Behind a robot's joint motor, one part must hold the rear bearing, the brake and the encoder board. Zero is the motor case's rim; plus runs to the rear.

- Motor case: 85 mm bore; four M3 studs on a 91 mm circle, from 0°, pass through into its rim and also carry the board.
- Bearing 30 × 42 × 7 mm, from -5.9 to 1.1 mm; 300 N of thrust either way. A 2 mm ring clamps it from the front, with three M3 × 8 screws put in from the rear on a 51 mm circle, from 0°.
- Windings reach to -3 mm, between 63.8 and 79.6 mm across.
- Brake: 72 mm across, seated at 3.5 mm; three M3 on a 64 mm circle, from 60°.
- Board: two 3 mm dowels on a 79 mm circle, at 160° and 340°.
- Motor leads come up at 120°, outside the brake.
- 9,000 a year.

The encoder reads true only if bearing and board share an axis, so both are located by this one plate. It is a die casting in A380, with pilot and bearing seat turned in one chucking.

The disc is 5 mm thick, of which 1.5 mm enters the motor case as a pilot and stays 1.5 mm clear of the windings. A hub runs forward round the bearing. A 2.4 mm lip behind stops the bearing's outer ring, and the hub ends 0.15 mm short of the bearing's front face, so the clamping ring always presses on the bearing.

The clamping screws' heads are counterbored, which keeps the brake's seat flat. The brake's holes are tapped through, and the dowel holes are reamed 0.01 mm under size to grip. A slot 13 mm wide, cast in from the rim at 120°, lets the motor leads past the brake.

The part in CadQuery (millimetres):

```python
"""Large rear plate. The motor case's rim, zero in the brief, lies at z = 91.5 here; plus z runs to the rear."""

import math
import cadquery as cq

LEAD = 0.4
SLIP = 0.02
SNUG = 0.005
UNDERSIZE = 0.01  # of the reamer, where a dowel is to sit fast
STOCK = 0.5  # machining stock on die castings
CLEARANCE = {2: 2.2, 2.5: 2.9, 3: 3.4, 4: 4.5, 5: 5.5, 6: 6.6, 8: 9}
COUNTERBORE = {2: 4.1, 3: 6.5, 4: 8}  # DIN 974-1; that for M2 is closer, as its hole is

# housing
housing_r = 58

# motor, its case and bearings
case_r = 45
stack_z, stack = 67, 16
stator_r = 42.5
ball_r, ball_w = 21, 7

# the fixed rear bearing: its retainer
lip_r = 19.5
retainer_r, retainer_t = 29, 2
retainer_screw, retainer_screw_r, retainer_screw_l = 3, 25.5, 8

# rear plate, brake and board
plate_top, plate_t = 95, 5
pin = 3
pillar_r, pillars, pillar_at, lobe = 45.5, 4, 0, 3.2
brake_r, brake_screw_r = 36, 32
board_dowel, board_dowel_r = 3, 39.5
motor_at = 120

PLATE_PILOT = 1.5
HUB_GAP = 0.6
CLAMP_GAP = 0.15
BOARD_DOWEL_AT = 160

# heights that follow from these
retainer_z = stack_z + stack + HUB_GAP
rear_z = retainer_z + retainer_t
snap_z = rear_z + ball_w
plate_z = plate_top - plate_t
case_top = plate_z + PLATE_PILOT


def polar(r, angle, z=0):
    return cq.Vector(r * math.cos(math.radians(angle)), r * math.sin(math.radians(angle)), z)


def broken(corners):
    """Corners (r, z) as they are; (r, z, c) is chamfered by c."""
    points = []
    for i, (r, z, *c) in enumerate(corners):
        for other in (corners[i - 1], corners[(i + 1) % len(corners)]) if c else ():
            share = c[0] / math.dist((r, z), other[:2])
            points.append((r + (other[0] - r) * share, z + (other[1] - z) * share))
        points += [] if c else [(r, z)]
    return points


def turned(*corners):
    """A round body, with half its section through corners (r, z)."""
    return cq.Workplane("XZ").polyline(broken(corners)).close().revolve(360, (0, 0), (0, 1))


LEAD_SLOT = 13


def rear_plate_casting():
    top, seat, lip, low = plate_top + STOCK, case_top - STOCK, snap_z - STOCK, rear_z + CLAMP_GAP - STOCK
    boss = retainer_r - retainer_screw_r
    plate = turned(
        (case_r + 0.3, top), (case_r + 0.15, seat), (stator_r + STOCK + 0.1, seat), (stator_r + STOCK, plate_z), (ball_r + 3.3, plate_z, 0.8),
        (ball_r + 3, low), (ball_r - 0.4, low), (ball_r - 0.8, lip), (lip_r, lip), (lip_r - 0.2, top))

    screw_boss = cq.Solid.makeCone(boss - 0.1, boss + 0.1, plate_z - low)
    plate = plate.union(
        cq.Workplane("XY", origin=(0, 0, low))
        .polarArray(retainer_screw_r, motor_at, 360, 3)
        .eachpoint(lambda loc: screw_boss.moved(loc), True)
    )
    pillar_lobe = cq.Solid.makeCone(lobe - 0.15, lobe, top - seat)
    plate = plate.union(
        cq.Workplane("XY", origin=(0, 0, seat))
        .polarArray(pillar_r, pillar_at, 360, pillars)
        .eachpoint(lambda loc: pillar_lobe.moved(loc), True)
    )

    lead_way = (  # way for the motor's leads
        cq.Workplane(cq.Plane(polar(brake_r + 9, motor_at, top), polar(1, motor_at), (0, 0, -1)))
        .placeSketch(cq.Sketch().rect(20, LEAD_SLOT).vertices().fillet(2))
        .extrude(top - plate_z, taper=-3)
    )
    return plate.cut(lead_way)


def rear_plate_contours():
    """Turned in one chucking: the pilot, and the seat and lip against which the retainer clamps the rear bearing."""
    pilot, face = stator_r + SLIP - SNUG, rear_z + CLAMP_GAP
    outside = [(pilot - LEAD - 0.2, plate_z - 0.2), (pilot, plate_z + LEAD), (pilot, case_top), (housing_r, case_top)]
    inside = [(ball_r + LEAD, face), (ball_r, face + LEAD), (ball_r, snap_z)]
    return outside, inside


outside, inside = rear_plate_contours()
face = rear_z + CLAMP_GAP
plate = (
    rear_plate_casting()
    .cut(turned(*outside, (housing_r, outside[0][1])))
    .cut(turned((0, inside[0][1]), *inside, (0, inside[-1][1])))
    .intersect(cq.Workplane("XY", origin=(0, 0, face)).circle(housing_r).extrude(plate_top - face))
)

plate = (
    plate.faces(">Z").workplane(origin=(0, 0, plate_top))
    .polarArray(retainer_screw_r, motor_at, 360, 3)
    .cboreHole(CLEARANCE[retainer_screw], COUNTERBORE[retainer_screw], plate_top - retainer_z - retainer_screw_l)
)
plate = (
    plate.faces(">Z").workplane(origin=(0, 0, plate_top))
    .polarArray(pillar_r, pillar_at, 360, pillars)
    .hole(CLEARANCE[pin])
)
plate = (
    plate.faces(">Z").workplane(origin=(0, 0, plate_top))
    .polarArray(brake_screw_r, motor_at + 60, 360, 3)
    .hole(pin)
)
plate = (
    plate.faces(">Z").workplane(origin=(0, 0, plate_top))
    .polarArray(board_dowel_r, BOARD_DOWEL_AT, 360, 2)
    .hole(board_dowel - UNDERSIZE)
)

result = plate
```
